A small ball valve for propane is closed at its outlet side by this part, which also joins it to the burner's feed pipe. Datum: the ball's centre; the pipe lies towards negative x.

- Valve body: 18.5 mm outside, mouth at x = -10.5, tapped M16x0.75 for 5.2 mm. This part must pull up against that mouth.
- Ball seat: a floating ring, 12.85 mm outside, with its front at x = -4. An 8 x 2 mm O-ring behind it must be backed at x = -7.6.
- Gas passage: 6.5 mm.
- Pipe: half-inch, G1/2 parallel thread with a square end. It seals on a loose fibre washer, 18.5 x 12 x 2 mm, which must lie central, and is tightened to 20 N m.
- It must be held by a spanner.
- The hose's pull bends the pipe joint with 4.9 N m.
- Tight at 150 kPa; outdoors.
- Quantity: 10,000 a year.

The shape is a hexagon nut with a threaded spigot, so it is forged in brass CW617N and turned from both ends. That wastes less than cutting it all from bar.

The hexagon is 24 mm across flats and 12 mm long. Round the G1/2 thread this leaves 1.5 mm in the middle of a flat. It is thin, so the socket has to be cut true to the flats. The joint suits such a wall, because a parallel thread on a washer does not wedge it open.

The socket is 10 mm deep: 8.7 mm of thread, then a plain foot of 18.8 mm that centres the 18.5 mm washer.

On the other side the M16x0.75 spigot ends at x = -5. A relief at the shoulder lets the hexagon pull up flat on the body. Inside it, a 13 mm recess down to x = -7.6 guides the seat and backs its O-ring. About 1 mm of wall remains between recess and thread. The M16x0.75 thread is put together with an anaerobic gas sealant, because a parallel thread and two bare brass faces cannot be trusted to hold propane.

The part in FreeCAD (millimetres):

```python
"""Valve adapter."""

import FreeCAD as App
import Part
from FreeCAD import Vector
from math import cos, radians, sin

g12_d = 20.955
g12_minor = 18.8
body_l = 21
hex_af, hex_l, hex_chamfer = 24, 12, 1.1
pipe_socket_l = 10
socket_thread_l = 8.7
valve_bore = 6.5
seat_d = 13
recess_x = 5
recess_floor = 7.6
body_m = 16
body_relief = 1.1
body_thread_h = 0.5
adapter_end = -body_l / 2 - hex_l

shoulder, tapped, floor = -body_l / 2, adapter_end + socket_thread_l, adapter_end + pipe_socket_l
corner, root = hex_af / 2 / cos(radians(30)), body_m / 2 - body_thread_h

hex_points = [
    Vector(adapter_end, corner * cos(radians(a)), corner * sin(radians(a)))
    for a in range(30, 390, 60)
]
hexagon = Part.Face(Part.makePolygon(hex_points + hex_points[:1])).extrude(Vector(-adapter_end, 0, 0))

profile = [Vector(x, r, 0) for x, r in [
    (adapter_end, g12_d / 2), (tapped, g12_d / 2), (tapped, g12_minor / 2), (floor, g12_minor / 2),
    (floor, valve_bore / 2), (-recess_floor, valve_bore / 2), (-recess_floor, seat_d / 2), (-recess_x, seat_d / 2), (-recess_x, root),
    (-recess_x - body_thread_h, body_m / 2), (shoulder + body_relief, body_m / 2), (shoulder + body_relief, root), (shoulder, root),
    (shoulder, hex_af / 2), (shoulder - hex_chamfer, corner + 0.1), (adapter_end + hex_chamfer, corner + 0.1), (adapter_end, hex_af / 2),
]]
adapter = (
    Part.Face(Part.makePolygon(profile + profile[:1]))
    .revolve(Vector(0, 0, 0), Vector(1, 0, 0), 360)
    .common(hexagon)
)

result = adapter
Part.show(result)
```
